- Datum: x from the mouth of a phone's headset socket, y from the plug axis toward this part's slot, z up from the housing's underside; axis at z 2.6.
- Job: a second path from the plug's sleeve to the main board. The first contact presses at x 1.0, from the opposite side and 45° above the horizontal. This one should press from nearly overhead, at x 1.95.
- Plug: 3.5 mm diameter, in a 3.6 mm bore. Its next band starts at x 3.5 and must not be touched, even if the plug leans.
- Slot: x 1.22 to 5.63, y 2.49 to 2.65, floor z 2.4, loaded straight from above.
- Arm room: at the fold, x 1.55 to 3.2 and y 1.5 to 2.65, above z 1.7. Ahead of the fold it goes out only to y 2.2, and its floor rises from z 2.2 at x 1.5 to z 3.65 at x 0.75. Above the axis a slanted window reaches over the plug: it spans x 0.75 to 2.25 at y 1.6, and x 1.65 to 3.15 at its end, y -0.5. The housing's top is z 5.2.
- Board pad: x 4.25, y -1.3, closing to z 5.8 to 6.0.
- Duty: 1 A, 5,000 insertions, -35 to 85 °C.
- Quantity: 2,000,000 a year.

The pad is at x 4.25 and the plug contact at x 1.95, so the plate has to bridge them. It is 4.35 mm wide, with the leaf near one end and the plug arm near the other. The whole part is stamped from 0.14 mm phosphor bronze and plated with nickel and gold.

The arm folds up from under the plate between x 1.6 and 3.15, which leaves 0.35 mm before the next band. It rises 1.5 mm, then leans 75°, so its dome presses on the plug 15° from the vertical. The dome rests 1.45 mm from the axis and gives 0.3 mm. The head slants to the rear and ends about 0.2 mm past the axis, inside its window.

The board leaf is a tapered cantilever with a crowned spoon. Its free crest, at z 6.4, is pressed 0.4 to 0.6 mm. Barbs on both plate edges hold the part in its slot.

CAD program (CadQuery, mm):

```python
"""Second sleeve terminal.

Here x runs to the rear from the leaf's middle (the brief's x 4.25), y up from the housing's underside,
and z inward from the plate's back (the brief's y 2.65).
"""

from math import atan2, cos, radians, sin, tan
import cadquery as cq

HEIGHT = 5.2  # leaves a wall of 0.8 over and under the bore
PLUG_D = 3.5
AXIS_Z = HEIGHT / 2
SECOND_SLEEVE_X = 1.95
T, END_R, ROOT_R = 0.14, 0.2, 0.15
BEND_R, TURN = 2 * T, 3 * T  # the least inner radius, and the room that a square bend takes
PLATE_Y = 2.65  # back of the plate, from the bore's axis
PLATE_TOP, SHOULDER_L = HEIGHT - 0.3, 0.3
FLARE = 35  # the shoulders lean out to the rim, and leave a wall of 0.7 behind the plates
FOOT, LEAD = 2.4, 0.15  # chamfers of LEAD guide a foot into its slot
BARB = 0.11
BARB_L = 0.3
STAGGER = 0.35
LEAF_W, LEAF_END_W, LEAF_BEND = 1.05, 0.95, HEIGHT  # a leaf's kink and tail stay off the board face over its whole travel
LEAF_X, LEAF_PITCH = 2.4, 1.85
FAR_FLAT, LEAF_RAMP, LEAF_SLOPE, KINK = 0.2, 2.2, 8, 13
SPOON_W, SPOON_L, RIDGE_H, CURL, TAIL, TAIL_R = 0.85, 1.1, 0.18, 42, 0.15, 0.25  # the crowned end of a leaf
RIDGE = 0, 0.85, 1, 0.95, 0.5, 0.2, 0.15  # its crown, in parts of RIDGE_H, from the step to the tip
ARM_W = 1.05
HEAD_END = 0.68
DOME_D = 0.8
DOME_H = 0.28
OVER_LEAN, OVER_SKEW = 75, 0.6  # the second sleeve arm reaches over the plug, and slants to the rear
FOLD_Z, DOME_PRESS = 2.2, 0.3  # it folds up at FOLD_Z, and its dome stands DOME_PRESS inside the plug's outline
RISER_Y = PLATE_Y - 2 * TURN  # the face of an arm above its fold

SPANS = [(-3.0, -1.95), (-1.55, -1.2), (0.8, 1.35)]  # the shoulders
FOLD = -2.65, -1.1


def plate():
    """The base plate, with a chamfered foot, a barb on each edge, a neck for the leaf and a tongue."""
    front, rear = SPANS[0][0], SPANS[-1][1]
    left, right = -LEAF_W / 2, LEAF_W / 2
    low, high = FOOT + LEAD, FOOT + LEAD + BARB_L
    outline = [
        (front + LEAD, FOOT), (FOLD[0], FOOT), (FOLD[0], FOLD_Z), (FOLD[1], FOLD_Z), (FOLD[1], FOOT),
        (rear - LEAD, FOOT), (rear, low), (rear, low + STAGGER), (rear + BARB, high + STAGGER),
        (rear, high + STAGGER), (rear, PLATE_TOP),
        (right, PLATE_TOP), (right, LEAF_BEND), (left, LEAF_BEND), (left, PLATE_TOP),
        (front, PLATE_TOP), (front, high), (front - BARB, high), (front, low),
    ]
    roots = [cq.Vector(x, y, T / 2) for x, y in
             [(left, PLATE_TOP), (right, PLATE_TOP), (FOLD[0], FOOT), (FOLD[1], FOOT)]]
    return (
        cq.Workplane("XY").polyline(outline).close().extrude(T)
        .edges("|Z").filter(lambda e: any((e.Center() - root).Length < 0.001 for root in roots))
        .fillet(ROOT_R)
    )


def dome_solid():
    h, r = DOME_H, DOME_D / 2
    sphere_r, a = (r * r + h * h) / (2 * h), atan2(h, r)
    middle = sphere_r * sin(a), h - sphere_r + sphere_r * cos(a)
    return (
        cq.Workplane("XZ").moveTo(0, h).threePointArc(middle, (r, 0)).lineTo(0, 0).close()
        .revolve(360, (0, 0), (0, 1)).val()
    )


def bent(angle):
    """From the start of a bend to its end."""
    z = TURN if angle > 0 else -BEND_R
    return cq.Location((0, 0, z), (1, 0, 0), angle) * cq.Location((0, 0, -z))


def spoon():
    """A leaf's end, crowned across its whole width. Its ridge runs out over a curl into the rounded tip."""
    curled = cq.Location((0, SPOON_L, 0)) * bent(CURL)
    places = [cq.Location((0, SPOON_L * n / 4, 0)) for n in range(5)] + [curled, curled * cq.Location((0, TAIL, 0))]
    widths = [SPOON_W] * 5 + [SPOON_W - TAIL_R / 3, SPOON_W - 1.4 * TAIL_R]
    sections = []
    for at, width, rise in zip(places, widths, RIDGE):
        w, crown = width / 2, 2 * rise * RIDGE_H
        section = (
            cq.Workplane("XZ").moveTo(-w, 0)
            .bezier([(0, -crown), (w, 0)], includeCurrent=True)
            .lineTo(w, T)
            .bezier([(0, T - crown), (-w, T)], includeCurrent=True)
            .close()
        )
        sections.append(section.val().moved(at))
    return cq.Solid.makeLoft(sections)


def arm_solid(root, heading, edges, legs, end_r=0):
    """Bend by bend and leg by leg, from the plate's edge outward. Returns the arm and the place of its end.

    Each leg is its bend, its length, and the left and right edges of its end.
    """
    at = cq.Location((root[0], root[1], 0), (0, 0, 1), heading)
    left, right = edges
    body = cq.Workplane("XY")
    for n, (bend, length, end_left, end_right) in enumerate(legs):
        z = TURN if bend > 0 else -BEND_R
        turn = (
            cq.Workplane("XZ").polyline([(left, 0), (right, 0), (right, T), (left, T)]).close()
            .revolve(abs(bend), (0, z), (bend, z))
        )
        body = body.union(turn.val().moved(at))
        at = at * bent(bend)
        if length:
            flat = (
                cq.Workplane("XY")
                .polyline([(left, 0), (right, 0), (end_right, length), (end_left, length)]).close()
                .extrude(T)
            )
            if end_r and n == len(legs) - 1:
                flat = flat.faces(">Y").edges("|Z").fillet(end_r)
            body = body.union(flat.val().moved(at))
        at = at * cq.Location((0, length, 0))
        left, right = end_left, end_right
    return body, at


def leaf():
    """The board leaf: over the board face, up a tapered ramp, and past a kink to its spoon."""
    root, end, step = [(-w / 2, w / 2) for w in (LEAF_W, LEAF_END_W, SPOON_W)]
    legs = [(90, FAR_FLAT, *root), (-LEAF_SLOPE, LEAF_RAMP, *end), (-KINK, 0, *step)]
    body, tip = arm_solid((0, LEAF_BEND), 0, root, legs)
    return body.union(spoon().moved(tip))


def shoulder(span):
    """A tab on the plate's top edge, which leans out along the slot's lead-in."""
    return arm_solid((0, PLATE_TOP), 0, span, [(-FLARE, SHOULDER_L, *span)])[0]


def dome_arm():
    """Folds up from under the plate, and leans over the plug until its dome is reach from the axis."""
    dome_x = SECOND_SLEEVE_X - (LEAF_X + LEAF_PITCH)
    reach = PLUG_D / 2 - DOME_PRESS
    root, half, w, a = sum(FOLD) / 2, (FOLD[1] - FOLD[0]) / 2, ARM_W / 2, radians(OVER_LEAN)
    shift, head_r, knee = root - dome_x, reach + DOME_H, BEND_R * tan(a / 2)
    riser = AXIS_Z + (head_r - RISER_Y * cos(a)) / sin(a) - knee - FOLD_Z
    head = (RISER_Y - head_r * cos(a)) / sin(a) - knee + HEAD_END
    legs = [
        (180, riser, 0.6 * shift + OVER_SKEW - w, shift + OVER_SKEW + w),
        (-OVER_LEAN, head, shift - OVER_SKEW / 2 - w, shift - OVER_SKEW / 2 + w),
    ]
    body, tip = arm_solid((root, FOLD_Z), 180, (-half, half), legs, END_R)
    place = tip * cq.Location((shift, -HEAD_END, 0), (0, 1, 0), 180)
    dome = dome_solid()
    return body.union(dome.moved(place)).cut(dome.moved(place * cq.Location((0, 0, -T))))


result = plate().union(leaf()).union(dome_arm())
for span in SPANS:
    result = result.union(shoulder(span))
```
